The spindle nut and screws of a mower's blade disc sit in a well that would fill with wet grass, and this cover keeps it shut. It turns with the disc at 3,100 rpm. Measured upward from the disc's underside, the recess for it is 67.6 mm across and 1.6 mm deep. The well inside is 44 mm across at its mouth and 43.2 at its ceiling, 7 mm up. Screw heads within a 19 mm radius come down to 2.9 mm. Three screw holes for 2.9 mm screws lie on a 29.5 mm radius, 120° apart. Folded blades sweep in to a radius of 34 mm, 0.6 mm below the underside. Stones and stalks hit the cover, and it comes off for service. One per mower, 30,000 a year.

Stones make toughness more useful than stiffness, so I take an impact-grade polypropylene without glass. Plain nylon 6 is tough too, but swells in wet grass, by some 2% when soaked. The lip would grow by 0.9 mm and the rim by 1.3 mm, where they have 0.24 and 0.6 mm of play across, and the disc's glass-filled nylon grows far less. The cover would jam in the disc or bow. Polypropylene takes up almost no water. It does grow with heat, but 30 °C of warming adds only some 0.2 mm at the lip and 0.3 mm at the rim, which the play takes.

The cover is a flat disc, 67 mm across and 1.6 mm thick, and so lies flush with the disc around it. Grass finds no rim to collect on, and 1.3 mm remains to the screw heads above.

A thin cover held only by clearance holes could sit off centre and shake at speed. A lip 43.6 mm across therefore enters the well and centres it to about 0.12 mm. The lip rises 3 mm, has a bevelled lead-in and passes outside the screw heads.

Three 3.2 mm holes take the screws. Their heads stand below the surface but stay within a 32.3 mm radius, clear of the blades, which come in to 34 mm.

The whole form lies in one half of the mould, and a flat plate closes it.

The model, in CadQuery:

```python
"""Disc cover, of impact-grade polypropylene, which doesn't swell in wet grass. Its lip centres it in the disc, and three screws hold it."""

import math
import cadquery as cq


def polar(radius, degrees, centre=(0, 0)):
    return (centre[0] + radius * math.cos(math.radians(degrees)), centre[1] + radius * math.sin(math.radians(degrees)))


SMALL_CLEAR_D = 3.2
DISC_COVER_R, DISC_COVER_T, DISC_COVER_SCREWS = 33.5, 1.6, [polar(29.5, angle) for angle in (30, 150, 270)]


r, t = DISC_COVER_R, DISC_COVER_T
cover = (
    cq.Workplane("XZ")
    .polyline([(0, 0), (r, 0), (r, t), (21.8, t), (21.7, 4), (21.2, 4.6), (20.5, 4.6), (20.4, t), (0, t)])
    .close()
    .revolve(360, (0, 0, 0), (0, 1, 0))
)
screw_holes = cq.Workplane("XY").pushPoints(DISC_COVER_SCREWS).circle(SMALL_CLEAR_D / 2).extrude(t)
cover = cover.cut(screw_holes)

result = cover
```
